Service staff draw a tightly plugged electronics card out of its rack by hooking their fingertips behind this handle, with up to 100 N. It sits on a flat panel 50.5 mm wide, held by two M2.5 screws 32 mm apart across that width. Measured from the screw line, a row of captive screws begins 6.8 mm outward, and inward the head of a panel screw begins at 19.1 mm; a driver must reach both from the front. A cabinet door closes 27.5 mm in front of the panel. The air is dry and at most 40 °C. 400 handles are needed each year.

A Z section gives a foot under the screws, an upright and a lip for the fingers. The foot ends 6 mm outward and the lip 18.5 mm inward, so both rows of screws stay reachable. The lip overhangs 10.4 mm with 17 mm beneath it, and the total height of 20 mm clears the door.

The worst pull is at the lip's edge. At the screw holes it gives 100 × 18.5 = 1,850 Nmm on a section 44.2 mm wide and 3 mm thick: 28 MPa, against about 40 for ABS at yield.

The Z has no undercut in the direction of pull off the panel, so a simple two-part mould makes it. The upright leans 2° and the ends taper 1° to release. Walls are 3 mm, and the upper bend has radii of 1 mm inside and 4 mm outside to keep that thickness round the corner.

CAD program (FreeCAD, mm):

```python
"""Handle."""

import math

import FreeCAD as App
import Part
from FreeCAD import Vector

M25_CLEAR = 2.9
HANDLE_W = 50
HANDLE_T = 3
HANDLE_H, HANDLE_FOOT, HANDLE_ROOT, HANDLE_LIP, HANDLE_LEAN = 20, 6, 4.5, 18.5, 2
HANDLE_SCREWS = [(-16, 0), (16, 0)]


def handle_back():
    """The side of the handle's Z section that faces the panel; its lip points to the panel's middle."""
    heel, under = HANDLE_ROOT + HANDLE_T, HANDLE_H - HANDLE_T
    return [(-HANDLE_FOOT, 0), (heel, 0), (heel + under * math.tan(math.radians(HANDLE_LEAN)), under), (HANDLE_LIP, under)]


toe, heel, knee, tip = handle_back()
front = [(y - HANDLE_T, z + HANDLE_T) for y, z in (knee, heel)]
section = [toe, heel, knee, tip, (HANDLE_LIP, HANDLE_H), *front, (-HANDLE_FOOT, HANDLE_T), toe]
wire = Part.makePolygon([Vector(-HANDLE_W / 2, y, z) for y, z in section])
handle = Part.Face(wire).extrude(Vector(HANDLE_W, 0, 0))
for corner, radius in zip([knee, *front], (1, HANDLE_T + 1, 1)):
    middle = Vector(0, *corner)
    edge = min(handle.Edges, key=lambda e: e.CenterOfMass.distanceToPoint(middle))
    handle = handle.makeFillet(radius, [edge])

# The ends lean in by 1 degree
bottom = HANDLE_W / 2
top = bottom - HANDLE_H * math.tan(math.radians(1))
ends = [(-bottom, 0), (bottom, 0), (top, HANDLE_H), (-top, HANDLE_H), (-bottom, 0)]
wire = Part.makePolygon([Vector(x, -HANDLE_W / 2, z) for x, z in ends])
handle = handle.common(Part.Face(wire).extrude(Vector(0, HANDLE_W, 0)))

for x, y in HANDLE_SCREWS:
    handle = handle.cut(Part.makeCylinder(M25_CLEAR / 2, HANDLE_H, Vector(x, y, 0)))

result = handle
Part.show(result)
```
